- One of two side walls that hold a breaker's switching mechanism, inner faces 24 mm apart. Greased, in a closed case; 100,000 a year.
- Datum: handle pivot for x (plus toward the line end), base floor for height, mechanism's middle plane for width.
- Riveted pin ends, (x, height): pivot (0, 21), cradle (12.7, 31.6) and latch (-27, 16.5), all 3 mm; stop pin (15.6, 43), 4.5 mm.
- Two M3 screws rise through the floor at x = -28 and -16, 6.9 mm from the middle plane.
- An 11 mm crossbar shaft turns at (-4.5, 5.5).
- A 6 mm trip bar at (-38.5, 33.5) must be held down while the cover is off. The mechanism is lowered onto it, moving the last 3.5 mm down and toward the load end, 25° from vertical.
- Room: case wall 13.9 mm from the middle plane; within 48° of upright, the handle sweeps beyond 32.8 mm from the pivot.
- Loads: a 120 N shove at the handle puts 140 N on the stop pin's hole and, with the springs, up to 175 N on the pivot's.

All the pin positions sit in one flat plate, so a single die fixes their spacing. I stamp it from 1.5 mm S355 and zinc plate it. The pivot hole sees at most 175/(3 x 1.5) = 39 MPa and the stop pin's 140/(4.5 x 1.5) = 21 MPa, so the holes should keep their shape.

The crossbar has to pass through, so the plate stands on two legs with an arch between them that clears the shaft by 0.3 mm. The rear leg ends in a foot, 19 mm long and bent inward, because there is hardly any room outside. The front leg simply stands on the floor.

The screws come from below into the foot. Extruded collars add 1.3 mm to its 1.5 mm, which gives M3 nearly six turns instead of three.

At the back an arm ends in a downward hook over the trip bar, with a 6.2 mm mouth. The mouth is tilted 25°, in line with the last movement of assembly, so it slides over the bar and then holds it during calibration.

CAD program (build123d, mm):

```python
"""Frame left. z = 0 lies 7.5 mm below the base floor, so every z here is the brief's height plus 7.5."""

from math import acos, atan2, cos, degrees, dist, radians, sin
from build123d import *

SEAM = 41
FLOOR = 7.5
PIVOT = (0, 28.5)
SHAFT = (-4.5, 13)
CRANK = (18, 7)
OPENING = 32
CRADLE = (12.7, 39.1)
HANGER = (-0.5, 51.7)
STOP = (15.6, 50.5)
THROW = 23.5
LATCH = (-27, 24)
BAR = (-38.5, SEAM)
BAR_D = 6
UPPER_LINK = 21.7
LOWER_LINK = 13.3
FRAME_HALF, FRAME_T, FRAME_R, FEET_X, FOOT_W, FOOT_Y, FOOT_END = 12, 1.5, 1.2, (-28, -16), 7, 6.9, 3
NECK_D = 11
TAIL_D = 3
STOP_TAIL = 4.5
PLAY = 0.1


def turn(p, angle, about=(0, 0)):
    x, z, a = p[0] - about[0], p[1] - about[1], radians(angle)
    return about[0] + x * cos(a) + z * sin(a), about[1] - x * sin(a) + z * cos(a)


def plus(p, q, k=1):
    return p[0] + k * q[0], p[1] + k * q[1]


def lean(p, q):
    return degrees(atan2(q[0] - p[0], q[1] - p[1]))


def knee(hanger, pin):
    d = dist(hanger, pin)
    fold = degrees(acos((d * d + UPPER_LINK**2 - LOWER_LINK**2) / (2 * d * UPPER_LINK)))
    return plus(hanger, turn((0, UPPER_LINK), lean(hanger, pin) + fold))


PIN_ON = plus(SHAFT, CRANK)
PIN_AT, HANGER_AT = turn(PIN_ON, -OPENING, SHAFT), turn(HANGER, THROW, CRADLE)
KNEE_AT = knee(HANGER_AT, PIN_AT)
FORK_LEAN = lean(KNEE_AT, HANGER_AT)
FRAME_HOLES = [(*STOP, STOP_TAIL), *[(*p, TAIL_D) for p in (CRADLE, LATCH, PIVOT)]]
COLLAR = 1.3
UP = (Align.CENTER, Align.CENTER, Align.MIN)
CUT = Mode.SUBTRACT


def frame_outline(sole):
    """A frame side: its foot reaches down to sole, its front leg stands on the floor, and a hook at the back holds the trip bar down."""
    a, b = FEET_X[0] - FOOT_W / 2, FEET_X[1] + FOOT_W / 2
    x, z = (v + NECK_D / 2 + 0.3 for v in SHAFT)
    r = BAR_D / 2 + PLAY
    hook = [(*plus(BAR, turn((u, v), FORK_LEAN)), k) for u, v, k in ((-r - 3, r + 3.5, 5), (-r - 3, -1.5, 1), (-r, -1.5, 0.8), (-r, r, 3), (r, r, 3), (r, -1.5, 0.8))]
    return [(a, sole, 1), (b, sole, 1), (b, z, 4), (x, z, 5), (x, FLOOR, 1), (11, FLOOR, 1), (17.5, 30, 3), (17.5, 40, 3), (20.6, 55, 3), (11, 55, 3), (6, 40, 3),
            (-4, 34, 3), (-20, 34, 3), (-28, 43, 3), *hook, (a, 34, 2)]


def sketch(corners, holes=()):
    area = sum(a[0] * b[1] - a[1] * b[0] for a, b in zip(corners, [*corners[1:], corners[0]]))
    with BuildSketch() as s:
        Polygon(*[c[:2] for c in corners[::1 if area > 0 else -1]], align=None)
        for x, y, *r in corners:
            if any(r):
                fillet(s.vertices().sort_by_distance((x, y, 0))[0], r[0])
        for x, y, d in holes:
            with Locations((x, y)):
                Circle(d / 2, mode=CUT)
    return s.sketch


def across(corners, width, holes=(), y=0, mode=Mode.ADD):
    """A side view (x, z), extruded both ways from y."""
    return extrude(Plane.XZ.offset(-y) * sketch(corners, holes), width / 2, both=True, mode=mode)


out, top = FRAME_HALF + FRAME_T, FLOOR + 5
with BuildPart() as p:
    foot = [(FOOT_END, FLOOR), (out, FLOOR, FRAME_R + FRAME_T), (out, top), (FRAME_HALF, top), (FRAME_HALF, FLOOR + FRAME_T, FRAME_R), (FOOT_END, FLOOR + FRAME_T)]
    extrude(Plane.YZ.offset(FEET_X[0] - FOOT_W / 2) * sketch(foot), FEET_X[1] - FEET_X[0] + FOOT_W)
    across(frame_outline(top - 2), FRAME_T, FRAME_HOLES, out - FRAME_T / 2)
    fillet(p.edges().filter_by(Axis.Z).group_by(Axis.Y)[0], 1)
    with Locations(*[(x, FOOT_Y, FLOOR + FRAME_T) for x in FEET_X]):
        Cylinder((3 + FRAME_T) / 2, COLLAR, align=UP)
        Hole(1.5, 2 * FRAME_T)

result = p.part
```
